- Closes the top of an electrical cart in a laboratory. It comes off whenever the winch below needs a new rope.
- Frame: 451 × 568 mm outside, corners rounded 3 mm, with 40 mm wide rails level all round. An M8 thread stands in each corner post, at (±205.5, ±264) from the middle.
- An M5 earth stud with its ring terminal underneath, at (-150, -48); the cart carries 480 V.
- On top lie a small stop box and its coiled lead, under 1 kg. People also lean a hand on it, say 100 N.
- Nothing but the stud and its lead lies within 40 mm below the opening.
- Indoor use, wiped clean. Yearly need: 25.

With rails under every edge, a flat sheet is enough and no flanges need bending. I take 2 mm 5052, laser-cut and powder-coated black. The laser makes outline and holes in one pass, with no tooling.

The free opening is 371 × 488 mm. A 100 N hand in its middle bends 2 mm sheet by about 4 mm, which is harmless with 40 mm clear below. Thicker sheet would only add weight at the top of the cart.

The sheet matches the frame's outline and its 3 mm corners, so no edge stands out to catch a sleeve. Four 9 mm holes over the posts take M8 screws with half a millimetre of play all round. That absorbs the frame's assembly error, and four screws are quick to undo.

The fifth hole, 5.5 mm, is for the earth stud. Paint insulates, so the terminal's seat round it is masked before coating.

The model, in CadQuery:

```python
"""Top sheet."""

import cadquery as cq

SIDES = (-1, 1)
CART_L = 451
CART_W = 568
SHEET_T = 2
PROFILE = 40
POST_X, POST_Y = (CART_L - PROFILE) / 2, (CART_W - PROFILE) / 2
TOP_BOND = (-150, -48)
CLEAR = {2.5: 2.9, 3: 3.4, 4: 4.5, 5: 5.5, 6: 6.6, 8: 9, 12: 13.5}

CORNERS = [(a * POST_X, b * POST_Y) for a in SIDES for b in SIDES]
thickness = SHEET_T
holes = [(CLEAR[8], CORNERS), (CLEAR[5], [TOP_BOND])]
radius = 3

panel = (
    cq.Workplane("XY")
    .rect(CART_L, CART_W)
    .extrude(thickness)
    .edges("|Z")
    .fillet(radius)
)
for d, places in holes:
    panel = panel.cut(
        cq.Workplane("XY").pushPoints(places).circle(d / 2).extrude(thickness)
    )

result = panel
```
